- Carries a servo motor on its machine; holds stator, front bearing and shaft seal. 50,000 a year, IP67.
- Datum: shaft axis and mounting face; stations run rearward, x left seen from the shaft, y up.
- Machine: 60 square, spigot 50 h7 × 3, four M5 cap screws on a 70 circle at 45°.
- Seal 20 × 3, from −1.8. Bearing 32 × 9, from 4.3, with a 1.5 spring washer before it; 350 N across.
- Steel stator 54.09, from 16.8 to 39.6; its potted winding, 50.4 across in front, starts at 12.7; 2.24 Nm.
- Rear housing meets at 55: spigot 53.96 × 4.5 with O-ring; M3 at (−16.5, 26) and each quarter turn; dowel 2.5 at (−16.5, −26).
- Power socket 32 × 23, seated at y 29.1, station 41: M2 at x ±14, station 31.7 and x ±13, station 50.3; earth M3 at x 10.6, station 43.7; pins pass inward at x 0 and ±4, station 48.6.

Flange, spigot, bearing seat and stator seat must share one axis. At 50,000 a year that is one A380 die casting, with at least 0.4 mm stock where it is turned; the core's draft makes that 1.4 mm at the stator's shoulder.

Inside, the bores step down from 54 to 32 to 19 mm, so the stator's and bearing's seats are both turned from the rear. The stator stops on a shoulder at 16.8; the seal's 20 mm seat opens to the front.

The flange is 7.5 mm thick. Behind it the corners are cut back, 20 mm from the middle, which clears the M5 heads by about 0.5 mm and leaves about 2 mm of wall round the stator. The outside has 0.6° draft, the core 1.5°.

A flat at y 29.1 takes the socket. Its 16 × 17.2 mm window ends at station 50.2, just short of the rear housing's spigot, so the O-ring runs on an unbroken bore.

The part in build123d (millimetres):

```python
"""Stator housing."""

from functools import cache
from math import cos, dist, radians, sin, tan
from build123d import *

PITCH = {2: 0.4, 2.5: 0.45, 3: 0.5, 4: 0.7}
TAP_DRILL = {2: 1.6, 2.5: 2.05, 3: 2.5, 4: 3.3}
CLEAR = {2: 2.2, 2.2: 2.4, 2.5: 2.7, 3: 3.4, 5: 5.5}
DRILL_POINT = 140
LEAD_IN = 0.4
FRAME = 60
FLANGE_T, FLANGE_R, FLANGE_EDGE = 7.5, 5, 0.8
BOLT_CIRCLE = 70
PILOT_D, PILOT_H = 50, 3
RECESS_D, RECESS_FLOOR_D, RECESS_FLOOR = 37, 34, 0.8
SEAL_BOSS_D, SEAL_FACE = 22.6, -1.8
RIB_COUNT, RIB_W, RIB_H = 12, 1.6, 0.4
DRAFT, CORE_DRAFT, MOULD_DRAFT = 0.6, 1.5, 1
STOCK = 0.4
RELIEF, RELIEF_R, EDGE_R = 20, 2.6, 1.8
SEAM_1 = 55
TIE_AT = (-16.5, 26)
DOWEL_AT, DOWEL_D, DOWEL_L, DOWEL_GRIP = (-16.5, -26), 2.5, 6, 0.02
FRONT_BEARING, FRONT_BEARING_AT = (15, 32, 9), 4.3
SEAL_D, SEAL_W = 20, 3
WALL_HOLE_D = 19
WAVE_H = 1.5
FRONT_FLOOR = FRONT_BEARING_AT - WAVE_H
FRONT_BOSS_D, FRONT_BOSS_END = 38.5, 12.2
STACK_AT = 16.8
STATOR_D = 54
POWER_PAD = Plane((0, 29.1, 41), (-1, 0, 0), (0, 1, 0))
POWER_PAD_SIZE, PAD_R = (33.5, 24.5), 2.5
POWER_SCREWS = [(-14, -9.3), (14, -9.3), (13, 9.3), (-13, 9.3)]
POWER_WINDOW, POWER_WINDOW_AT, POWER_WINDOW_R = (16, 17.2), (0.8, 0.6), 2.5
POWER_WINDOW_DEPTH = 5
EARTH_AT = (-10.6, 2.7)


def polar(r, angle):
    return r * cos(radians(angle)), r * sin(radians(angle))


def circle_of(r, count, start=0):
    return [polar(r, start + 360 / count * k) for k in range(count)]


def fourfold(*points):
    """The points, and the same again after each quarter turn."""
    turns = [(1, 0), (0, 1), (-1, 0), (0, -1)]
    return [(x * c - y * s, x * s + y * c, *rest) for c, s in turns for x, y, *rest in points]


def slope(length, angle):
    return length * tan(radians(angle))


def outline(corners, plane=Plane.XY):
    """A closed outline through (x, y) or (x, y, corner radius)."""
    points = [c[:2] for c in corners]
    if sum(a[0] * b[1] - a[1] * b[0] for a, b in zip(points, points[1:] + points[:1])) < 0:
        points.reverse()
    with BuildSketch(plane) as sketch:
        Polygon(*points, align=None)
        for radius in sorted({c[2] for c in corners if len(c) > 2}):
            spots = [c[:2] for c in corners if c[2:] == (radius,)]
            fillet([v for v in sketch.vertices() if any(dist((v.X, v.Y), p) < 0.001 for p in spots)], radius)
    return sketch.sketch


def half_section(corners):
    """(radius, z) corners, to be revolved about z."""
    return outline(corners, Plane.XZ)


def rounded(size, radius, z=0, at=(0, 0), plane=Plane.XY, grow=0):
    with BuildSketch(plane.offset(z)) as sketch:
        with Locations(at):
            RectangleRounded(size[0] + 2 * grow, size[1] + 2 * grow, radius)
    return sketch.sketch


def discs(d, z=0, at=((0, 0),), plane=Plane.XY, bore=0):
    with BuildSketch(plane.offset(z)) as sketch:
        with Locations(*at):
            Circle(d / 2)
            if bore:
                Circle(bore / 2, mode=Mode.SUBTRACT)
    return sketch.sketch


def drafted(sketch, amount, angle=MOULD_DRAFT):
    """An extrusion whose walls lean in by the draft angle."""
    prisms = []
    for face in sketch.faces():
        plane = Plane(face)
        with BuildPart() as prism:
            extrude(face, amount, plane.z_dir)
            draft(prism.faces().filter_by(lambda f: abs(f.normal_at().dot(plane.z_dir)) < 0.5), plane, angle)
        prisms += prism.solids()
    return Part(prisms)


def point_length(d, point=DRILL_POINT):
    return slope(d / 2, 90 - point / 2)


def drill_depth(m, depth):
    """Depth of the tap drill's full diameter under a thread."""
    return depth + 1.75 * PITCH[m]


def drilled_hole(d, depth, point=DRILL_POINT):
    with BuildPart() as hole:
        revolve(half_section([(0, 0), (d / 2, 0), (d / 2, -depth), (0, -depth - point_length(d, point))]), Axis.Z)
    return hole.part


def tapped_hole(m, depth):
    with BuildPart() as hole:
        add(drilled_hole(TAP_DRILL[m], drill_depth(m, depth)))
        extrude(discs(m), -depth)
    return hole.part


def facing_front(points, z):
    return [Location((x, y, z), (180, 0, 0)) for x, y in points]


def facing_rear(points, z):
    return [Location((x, y, z)) for x, y in points]


def on_pad(pad, points, z=0):
    return [pad.location * Location((x, y, z)) for x, y in points]


def inset(station):
    """How far the draft has drawn the skin in at a station."""
    return slope(station - FLANGE_EDGE, DRAFT)


def body_section(station):
    """The square with its four corners relieved for the mounting screws."""
    i = inset(station)
    h, r = FRAME / 2 - i, RELIEF - i
    return outline(fourfold((h, r, EDGE_R - i), (r, r, RELIEF_R + i), (r, h, EDGE_R - i)), Plane.XY.offset(station))


MOUNTING_HOLES = circle_of(BOLT_CIRCLE / 2, 4, 45)
TIE_HOLES = fourfold(TIE_AT)
TIE_THREAD = (3, 8)
SOCKET_THREAD = (2, 3.5)
DOWEL_HOLE = DOWEL_L / 2 + 1


@cache
def stator_casting():
    end = SEAM_1 + STOCK
    seat, bore, boss = FRONT_BEARING[1] / 2 - STOCK, STATOR_D / 2 - STOCK, FRONT_BOSS_D / 2
    seat_floor = FRONT_FLOOR + STOCK
    with BuildPart() as casting:
        add(drafted(body_section(FLANGE_EDGE), end - FLANGE_EDGE, DRAFT))
        flange = rounded((FRAME, FRAME), FLANGE_R, FLANGE_EDGE)
        add(drafted(flange, FLANGE_T - FLANGE_EDGE, DRAFT))
        loft([flange, rounded((FRAME, FRAME), FLANGE_R - FLANGE_EDGE - STOCK, -STOCK, grow=-FLANGE_EDGE - STOCK)])
        # Pilot, ring recess, seal boss and ribs
        pilot = PILOT_D / 2 + STOCK
        revolve(half_section([(0, 0), (0, -PILOT_H), (pilot, -PILOT_H), (pilot + 0.2, 0)]), Axis.Z)
        recess = [(0, -PILOT_H), (RECESS_D / 2 + 0.6, -PILOT_H), (RECESS_D / 2 - 0.2, 0.4 - PILOT_H, 1),
                  (RECESS_FLOOR_D / 2, RECESS_FLOOR, 0.8), (SEAL_BOSS_D / 2 + 0.3, RECESS_FLOOR, 0.8),
                  (SEAL_BOSS_D / 2, SEAL_FACE, 0.5), (0, SEAL_FACE)]
        revolve(half_section(recess), Axis.Z, mode=Mode.SUBTRACT)
        with BuildSketch(Plane.XY.offset(RECESS_FLOOR)):
            with PolarLocations((RECESS_D + SEAL_BOSS_D) / 4, RIB_COUNT):
                Rectangle((RECESS_D - SEAL_BOSS_D) / 2, RIB_W)
        extrude(amount=-RIB_H)
        # Stator room, bearing boss and shaft hole
        room = [(0, SEAL_FACE), (WALL_HOLE_D / 2 - STOCK - 0.4, SEAL_FACE), (WALL_HOLE_D / 2 - STOCK, seat_floor),
                (seat - 0.5, seat_floor, 0.8), (seat, FRONT_BOSS_END), (boss, FRONT_BOSS_END, 0.8),
                (boss + 0.7, FRONT_FLOOR, 1.5), (bore - slope(end - FRONT_FLOOR, CORE_DRAFT), FRONT_FLOOR, 1.5),
                (bore, end), (0, end)]
        revolve(half_section(room), Axis.Z, mode=Mode.SUBTRACT)
    return casting.part


STATOR_SEAT = [(STATOR_D / 2 + LEAD_IN, SEAM_1), (STATOR_D / 2, SEAM_1 - 1), (STATOR_D / 2, STACK_AT),
               (STATOR_D / 2 - 2, STACK_AT)]
FRONT_SEAT = [(FRONT_BEARING[1] / 2 + LEAD_IN, FRONT_BOSS_END), (FRONT_BEARING[1] / 2, FRONT_BOSS_END - LEAD_IN),
              (FRONT_BEARING[1] / 2, FRONT_FLOOR), (WALL_HOLE_D / 2, FRONT_FLOOR)]
SEAL_SEAT = [(WALL_HOLE_D / 2, SEAL_FACE + SEAL_W), (SEAL_D / 2, SEAL_FACE + SEAL_W), (SEAL_D / 2, SEAL_FACE + 0.5),
             (SEAL_D / 2 + 0.2, SEAL_FACE)]
PILOT_FACE = [(PILOT_D / 2 - 0.5, -PILOT_H), (PILOT_D / 2, 0.5 - PILOT_H), (PILOT_D / 2, 0), (FRAME * 0.7, 0)]

with BuildPart() as housing:
    add(stator_casting())
    revolve(half_section([*PILOT_FACE, (FRAME * 0.7, -PILOT_H)]), Axis.Z, mode=Mode.SUBTRACT)
    split(bisect_by=Plane.XY.offset(SEAM_1), keep=Keep.BOTTOM)
    bores = [(0, SEAM_1), *STATOR_SEAT, *FRONT_SEAT, *SEAL_SEAT, (0, SEAL_FACE)]
    revolve(half_section(bores), Axis.Z, mode=Mode.SUBTRACT)
    with Locations(*facing_front(MOUNTING_HOLES, 0)):
        CounterSinkHole(CLEAR[5] / 2, CLEAR[5] / 2 + LEAD_IN, FLANGE_T + 1, 90)
    with Locations(*facing_rear(TIE_HOLES, SEAM_1)):
        add(tapped_hole(*TIE_THREAD), mode=Mode.SUBTRACT)
    with Locations((*DOWEL_AT, SEAM_1)):
        add(drilled_hole(DOWEL_D - 0.2, DOWEL_HOLE), mode=Mode.SUBTRACT)
        Hole((DOWEL_D - DOWEL_GRIP) / 2, DOWEL_HOLE - 0.6)
    # Pad, window and threads for the power socket and the earth lug
    extrude(rounded(POWER_PAD_SIZE, PAD_R, plane=POWER_PAD), 2, mode=Mode.SUBTRACT)
    extrude(rounded(POWER_WINDOW, POWER_WINDOW_R, at=POWER_WINDOW_AT, plane=POWER_PAD), -POWER_WINDOW_DEPTH, mode=Mode.SUBTRACT)
    with Locations(*on_pad(POWER_PAD, POWER_SCREWS)):
        add(tapped_hole(*SOCKET_THREAD), mode=Mode.SUBTRACT)
    extrude(discs(3, at=[EARTH_AT], plane=POWER_PAD), -7, mode=Mode.SUBTRACT)

result = housing.part
```
